The front of a robot arm's shoulder needs a round lid that also holds a light. Distances are along the shoulder axis, Y. An aluminium cup inside the joint ends at y -38 with a rim 43 mm outside and 29 inside, and has two M2.5 threads, 18.5 mm either side of the axis. The surrounding shell also ends at y -38, with an outline of about 83 mm. The lid receives a round light board, 49 x 1.6 mm with a 28 mm eye, a light ring of 65 mm diameter and 6.3 mm depth, which stands 0.3 mm proud of the face, and a cap whose clips need a 26 mm opening with an edge 11 mm behind the front face at y -48. The board's thin lead comes up the middle from behind. Hands may touch it; 120 a year.

Everything here is centred on the metal cup, so the lid stands on that and not on the thin shell round it. A 48 mm seat bears on the cup's rim, and a 28.6 mm spigot enters its bore by 1 mm. The lid's edge stays 0.4 mm off the shell as a seam.

The front recess is 65.5 mm wide and 6 deep, for board and ring. Two 2.9 mm holes line up with the cup's threads, so the same two screws hold board and lid.

The spigot's end is 11 mm behind the face and serves as the edge that the cap's clips catch. The lead passes through the middle. The recess's floor also has a 6 mm hole, 19 mm off the axis.

I sinter it in PA12 and paint it. Its outside continues the shell's curve, from about 83 mm at the seam to 71 at the face.

The part in CadQuery (millimetres):

```python
"""Shoulder dome."""

import math
import cadquery as cq


class Drum:
    def __init__(self, x, r, y, near, far, n):
        self.x, self.r, self.y, self.near, self.far, self.n = x, r, y, near, far, n


class Link:
    def __init__(self, drums, rows, blend):
        self.drums, self.rows, self.blend = drums, rows, blend


UPPER_L = 250
SEAM = 0.4
SECTION_COUNTS = (10, 16, 22, 26, 32, 34, 40, 46)  # numbers of sections through which a loft runs fair
J2_FACE = -48
UPPER_SEAM = 193
DOME_SEAM = -38
UPPER_SKIN = Link([Drum(0, 44.5, 12, 66, 36, 4.6), Drum(UPPER_L, 53, 14, 62, 24, 2.8)],
                  [(-5, -18, 34, -30, 30, 2.3), (25, -27, 42, -41, 41, 2.3), (65, -31, 42, -42, 47, 2.3), (135, -34, 35, -41, 48, 2.3), (193, -35, 25, -40, 48, 2.4), (225, -31, 18, -38, 46, 2.4), (255, -18, 16, -28, 30, 2.3)], 11)
RING_D = {"Shoulder": 65, "Elbow": 73, "Forearm": 57}
CLEAR = {2: 2.4, 2.5: 2.9, 3: 3.4, 4: 4.5, 5: 5.5, 6: 6.6}  # ISO 273
ARBOR_D = 43
ARBOR_BORE = 29
SEAT_DEPTH = 6
SEAT_FLOOR = 11
SEAT_OPENING = 26
LIGHT_SCREWS = [(0, 18.5), (0, -18.5)]
LIGHT_LEAD = (-19, 0)


def polar(r, angle):
    return r * math.cos(math.radians(angle)), r * math.sin(math.radians(angle))


def circle_of(d, angles):
    return [polar(d / 2, a) for a in angles]


def eased(rows, stations):
    """A function that gives the row at any station, on curves that pass through the rows and never overshoot them."""
    steps = [b - a for a, b in zip(stations, stations[1:])]
    rates = [[(v - u) / h for u, v in zip(a, b)] for a, b, h in zip(rows, rows[1:], steps)]
    slopes = [rates[0], *([2 * p * q / (p + q) if p * q > 0 else 0 for p, q in zip(a, b)] for a, b in zip(rates, rates[1:])), rates[-1]]

    def row(s):
        k = min(max(sum(a <= s for a in stations) - 1, 0), len(steps) - 1)
        h = steps[k]
        t = min(max((s - stations[k]) / h, 0), 1)
        return [(1 + 2 * t) * (1 - t) ** 2 * a + t * (1 - t) ** 2 * h * p + t * t * (3 - 2 * t) * b + t * t * (t - 1) * h * q for a, b, p, q in zip(rows[k], rows[k + 1], slopes[k], slopes[k + 1])]
    return row


def closed_curve(points):
    edge = cq.Edge.makeSpline([cq.Vector(*p) for p in points], periodic=True, parameters=list(range(len(points) + 1)))
    return cq.Wire.assembleEdges([edge])


def off_oval(u, v, a, b, n):
    """How far (u, v) lies outside an oval of half axes a and b."""
    p, q = abs(u) / a + 1e-9, abs(v) / b + 1e-9
    k = (p ** n + q ** n) ** (1 / n)
    return (k - 1) / math.hypot((p / k) ** (n - 1) / a, (q / k) ** (n - 1) / b)


def crossing(depth, far=130):
    """The distance along a ray at which it leaves the body."""
    a, b, fa, fb = 0, far, depth(0), depth(far)
    for _ in range(40):
        c = (a * fb - b * fa) / (fb - fa)
        fc = depth(c)
        if abs(fc) < 1e-4:
            break
        a, b, fa, fb = (c, b, fc, fb / 2) if fc < 0 else (a, c, fa / 2, fc)
    return c


def link_section(link, x, count=44):
    """The outline of a link at x, where its drum and neck run together."""
    stations = [r[0] for r in link.rows]
    row = eased(link.rows, stations)
    _, y0, y1, z0, z1, n = row(x)
    slant = math.hypot(1, max(abs(b - a) for a, b in zip(row(x - 1)[1:5], row(x + 1)[1:5])) / 4)
    beyond = max(stations[0] - x, x - stations[-1], 0)
    drum = min(link.drums, key=lambda d: abs(d.x - x))

    def depth(y, z):
        a = off_oval(y - (y0 + y1) / 2, z - (z0 + z1) / 2, (y1 - y0) / 2, (z1 - z0) / 2, n) / slant + beyond ** 2 / 8
        b = off_oval(math.hypot(x - drum.x, z), y - drum.y, drum.r, drum.near if y < drum.y else drum.far, drum.n)
        return min(a, b) - max(link.blend * 1.5 - abs(a - b), 0) ** 3 / (13.5 * link.blend ** 2)

    yc, zc = min([(drum.y, 0), ((y0 + y1) / 2, (z0 + z1) / 2)], key=lambda p: depth(*p))
    for _ in range(2):
        back, front = crossing(lambda s: depth(yc + s, zc)), crossing(lambda s: depth(yc - s, zc))
        yc += (back - front) / 2
        up, down = crossing(lambda s: depth(yc, zc + s)), crossing(lambda s: depth(yc, zc - s))
        zc += (up - down) / 2
    ways = [polar(1, math.degrees(math.atan2(s * (up + down), c * (back + front)))) for c, s in circle_of(2, [360 * k / count - 50 for k in range(count)])]
    reach = [crossing(lambda t: depth(yc + t * c, zc + t * s)) for c, s in ways]
    return [(x, yc + t * c, zc + t * s) for t, (c, s) in zip(reach, ways)]


def link_body(link, drum, end):
    """A link's skin, closed round the drum at its start and cut off at end."""
    pitch, spacing = 4, 5
    trial = [drum.x - drum.r * math.cos(math.radians(a)) for a in (2, 4, 7, 11, 16, 22, 30, 40, 50, 60, 70, 80, 90)]
    steps = round(abs(end - trial[-1]) / pitch)
    trial += [trial[-1] + (end - trial[-1]) * (k + 1) / steps for k in range(steps)]
    outlines = [link_section(link, x, 12) for x in trial]
    run = [0]
    for a, b in zip(outlines, outlines[1:]):
        run.append(run[-1] + sum(map(math.dist, a, b)) / len(a))
    station = eased([(x,) for x in trial], run)
    count = min(SECTION_COUNTS, key=lambda n: abs(n - run[-1] / spacing))
    return cq.Solid.makeLoft([closed_curve(link_section(link, station(run[-1] * k / (count - 1))[0])) for k in range(count)])


slab = cq.Workplane("XY").box(130, DOME_SEAM - SEAM - J2_FACE, 140, centered=False).translate((-70, J2_FACE, -70))
dome = cq.Workplane(obj=link_body(UPPER_SKIN, UPPER_SKIN.drums[0], UPPER_SEAM)).intersect(slab)

# seat and spigot on the aluminium cup
inside = cq.Workplane("XZ", origin=(0, DOME_SEAM - 1, 0))
dome = dome.union(inside.circle((ARBOR_D + 5) / 2).extrude(-1))
inside = cq.Workplane("XZ", origin=(0, DOME_SEAM - 1, 0))
dome = dome.union(inside.circle((ARBOR_BORE - 0.4) / 2).extrude(-(J2_FACE + SEAT_FLOOR - DOME_SEAM + 1)))

# The recess in the drum's face for its light board, ring and cap
face = cq.Plane(origin=(0, J2_FACE, 0), xDir=(-1, 0, 0), normal=(0, -1, 0))
recess = cq.Workplane(face).workplane(offset=2).circle((RING_D["Shoulder"] + 0.5) / 2).extrude(-SEAT_DEPTH - 2)
openings = (
    cq.Workplane(face)
    .circle(SEAT_OPENING / 2)
    .pushPoints([LIGHT_LEAD]).circle(6 / 2)
    .pushPoints(LIGHT_SCREWS).circle(CLEAR[2.5] / 2)
    .extrude(-SEAT_FLOOR - 1)
)
dome = dome.cut(recess).cut(openings)

result = dome
```
